Operators push and steer our lifting arm by two handles, one on each side of its upright head. The head's side is a 3 mm steel wall with two 6.6 mm holes, one 160 above the other; take the lower as datum. The wall can be reached from inside with a key. A gloved hand must fit between grip and wall, so leave at least 30 mm, but stay within 60 of the wall so that the handle doesn't catch on racks. Expect steady pushes of 50 N and the odd jerk of 300 N in any direction, on two shifts for ten years. The same shape should serve both sides. That makes 80 handles a year.

One bent bar does it: 14 mm round S235, formed to a U with its feet 160 apart. It is symmetrical, so it fits either side.

The bar's centre line stands 42 off the wall. That leaves 35 mm for the gloved fingers, and the outside is at 49, within the 60 allowed. The bends have a 21 mm centre-line radius, 1.5 times the bar, which mild steel takes cold, and 118 mm of straight grip remain.

A 300 N jerk in the middle, with the ends counted as hinged, gives 300 x 160 / 4 = 12 N m. The bar's 269 mm³ bear that at 45 MPa.

Both feet are tapped M6, 12 deep, so that screws come from inside the head and nothing shows outside. In a 14 mm bar that leaves 4 mm of steel round the thread. Black paint finishes it.

CAD program (build123d, mm):

```python
"""Handle, drawn lying down: x runs up the wall from the lower hole, and y out from the wall."""

from collections import namedtuple
from build123d import *

HANDLE_Z = (268, 428)
HANDLE_D = 14
HANDLE_OUT = 42
HANDLE_R = 21
UP = (0, 0, 1)
NORTH = (0, 1, 0)
LOW = (Align.CENTER, Align.CENTER, Align.MIN)
PITCH = {3: 0.5, 4: 0.7, 5: 0.8, 6: 1, 8: 1.25, 10: 1.5, 12: 1.75}
POINT = 0.3  # a drill's point, in diameters
Holes = namedtuple("Holes", "at way d depth pitch thread sink recess blind ream", defaults=(0, 0, 0, None, False, False))


def tapped(at, way, m, depth, blind=False, pitch=None):
    """Threads to that depth; a blind one is drilled three pitches deeper."""
    pitch = pitch or PITCH[m]
    return Holes(at, way, round(m - pitch + 0.01, 1), depth + 3 * pitch * blind, pitch, (m, depth), blind=blind)


def on(point, way=UP, across=None):
    """A place whose z axis points that way."""
    return Plane(origin=point, x_dir=across, z_dir=way).location


def drill(*tables):
    """Sinks the holes into the part that is being built."""
    for h in tables:
        with Locations(*[on(p, h.way) for p in h.at]):
            Cylinder(h.d / 2, h.depth, align=LOW, mode=Mode.SUBTRACT)
            if h.thread:
                Cylinder(h.thread[0] / 2, h.thread[1], align=LOW, mode=Mode.SUBTRACT)
            if h.sink:
                Cone(h.sink / 2, h.d / 2, (h.sink - h.d) / 2, align=LOW, mode=Mode.SUBTRACT)
            if h.recess:
                Cylinder(h.recess[0] / 2, h.recess[1], align=LOW, mode=Mode.SUBTRACT)
            if h.blind:
                with Locations((0, 0, h.depth)):
                    Cone(h.d / 2, 0, POINT * h.d, align=LOW, mode=Mode.SUBTRACT)


def bow(span, out, d, r, *holes):
    """A rod bent to a U, with both feet on y = 0."""
    with BuildPart() as rod:
        with BuildLine():
            FilletPolyline((0, 0), (0, out), (span, out), (span, 0), radius=r)
        with BuildSketch(Plane.XZ):
            Circle(d / 2)
        sweep()
        drill(*holes)
    return rod.part


HANDLE_L, HANDLE_THREAD = HANDLE_Z[1] - HANDLE_Z[0], 12
HANDLE_TAPS = [tapped([(0, 0, 0), (HANDLE_L, 0, 0)], NORTH, 6, HANDLE_THREAD, blind=True)]

result = bow(HANDLE_L, HANDLE_OUT, HANDLE_D, HANDLE_R, *HANDLE_TAPS)
```
